The thumb's 25 N has to travel from the top of a pipette's handle down a channel at its back to a sleeve that throws off the tip, 12 mm down and back. With z from the handle's foot and x from the axis, the sleeve's lug is 5.4 mm wide from z = 3.5 to 6.5 and reaches x = 17.8, from a shoulder 9 mm wide that ends at x = 14.1; it must latch on, and come off with a firm pull. A 4.2 mm return spring at x = 13.9 stands on the handle at z = 85 and pushes up at 119.5 with 3 to 8 N; a shelf with its underside at 82.5 and an 8.9 mm opening can end the return, and the channel's top at 107.5 the push. The channel is 10.4 mm wide at x = 18.4 at the foot, 8.8 mm at x = 17.6 under the shelf, 9.3 mm above it; a key in it from z = 10 to 13 reaches x = 14, and 14.5 in its middle 3 mm; gears 7.9 mm across turn at x = 10.8 from z = 37 to 58. Yearly need: 100,000.

Latch and catches must spring again and again and slide in the channel, so the material is acetal. One injection moulding does it all, parted at its inner face.

- **Thumb pad:** up to 15 mm wide, reaching x = 28, and cored out. Its underside is at 119.5, so it stops on the channel's top after 12 mm.
- **Rail:** 8.6 mm wide below and 9 mm above, with a groove that holds the spring. Its inner side is cut back to x = 14.3 up to z = 70.5, which clears the sleeve's shoulder, the key and the gears; the key's middle and the gears' outermost teeth, at x = 14.75, run in the groove.
- **Return stop:** a catch on each side reaches 0.5 mm under the shelf. It springs in as the pusher is put in from above, so the pusher stays when the sleeve is off.
- **Foot:** a central tongue, 3.6 x 1.2 mm, presses on the lug: 25/4.3 = 6 MPa. Beside it, two 12 mm prongs have barbs 4.4 mm apart, so each gives 0.5 mm to pass the lug. The barbs slope at 40° behind, and a firm pull frees them.

The part in CadQuery (millimetres):

```python
"""Ejector pusher."""

from math import radians, tan
import cadquery as cq

DRAFT = 0.55
CHANNEL_TOP = 107.5
SPRING_SEAT = 85
SHELF = 2.5
SLEEVE_TOP = 6.5
LUG_HALF = 2.7
LUG_FOOT = 3.5
EJECT = 12
PUSHER_IN = 11.7
PRONG_IN = 14.3
PRONG_END = 0.5
PUSHER_BACK = 18
PUSHER_HALF = 4.5
RELIEF = [(PUSHER_IN, 0), (PRONG_IN, 0), (PRONG_IN, 70.5), (PUSHER_IN, 74)]  # the pusher's rails clear the pinions: x, z
PAD = CHANNEL_TOP + EJECT
PAD_ROWS = [(PUSHER_IN, 15, 0, 6.8), (15, 14.8, 0.07, 5.9), (18.5, 14.4, 0.14, 5.5), (22, 13.5, 0.23, 5.2), (25, 11.6, 0.4, 4.8), (27.2, 7.6, 0.9, 4.1), (28, 3.6, 1.7, 3.3)]  # x, width, underside, top


def both_sides(half):
    """A closed outline from its corners at +Y."""
    return [(-y, z) for y, z in half] + list(half)[::-1]


def rounded(width, height, radius, x, z):
    """The outline of a rounded rectangle across X, centred at height z."""
    face = cq.Face.makePlane(height, width)
    face = face.fillet2D(radius, face.Vertices())
    return face.moved(cq.Location(cq.Plane.named("YZ", (x, 0, z)))).outerWire()


step, groove = SPRING_SEAT + EJECT + 1, LUG_HALF + 0.15
inner = cq.Workplane("YZ", origin=(PUSHER_IN, 0, 0))

pad = cq.Solid.makeLoft([
    rounded(width, top - under, min(0.35 * (top - under), 1.4), x, PAD + (under + top) / 2)
    for x, width, under, top in PAD_ROWS
])
pusher = cq.Workplane(obj=pad)
for half, low, high, back in ((PUSHER_HALF, step, PAD + 1, PUSHER_BACK), (PUSHER_HALF - 0.2, PRONG_END, step + 1, PUSHER_BACK - 0.6)):
    rail = inner.moveTo(0, (low + high) / 2).rect(2 * half, high - low).extrude(back - PUSHER_IN, taper=1)
    pusher = pusher.union(rail)

# a catch on each rail springs out under the handle's shelf, and ends the return
shelf = SPRING_SEAT - SHELF
catch = both_sides([(PUSHER_HALF - 0.4, shelf - 6), (PUSHER_HALF + 0.45, shelf - 0.8), (PUSHER_HALF + 0.45, shelf)])
pusher = pusher.union(inner.polyline(catch).close().extrude(2))

# groove for the spring, core of the pad
pusher = pusher.cut(
    inner.moveTo(0, (SLEEVE_TOP - 1 + PAD) / 2)
    .rect(2 * groove, PAD - SLEEVE_TOP + 1)
    .extrude(4.5, taper=DRAFT)
)
core = cq.Solid.makeLoft([
    rounded(width, height, 0.6, PUSHER_IN + depth, PAD + 2.7)
    for depth, width, height in ((0, 11.4, 2.6), (13.5, 7.4, 1.5))
])
pusher = pusher.cut(cq.Workplane(obj=core))

# two prongs with a flared mouth latch under the sleeve's lug; a firm pull frees it
slit, barb, mouth = SLEEVE_TOP + 6, LUG_HALF - 0.5, LUG_HALF + 1
ramp = [(y, LUG_FOOT + (y - LUG_HALF) * tan(radians(40))) for y in (barb, groove)]
prongs = both_sides([(mouth, 0), (mouth, PRONG_END), (barb, LUG_FOOT - 0.7), *ramp, (groove, slit), (1.8, slit), (1.8, SLEEVE_TOP)])
pusher = pusher.cut(inner.polyline(prongs).close().extrude(7))

pusher = pusher.cut(cq.Workplane("XZ").polyline(RELIEF).close().extrude(PUSHER_HALF, both=True))

result = pusher
```
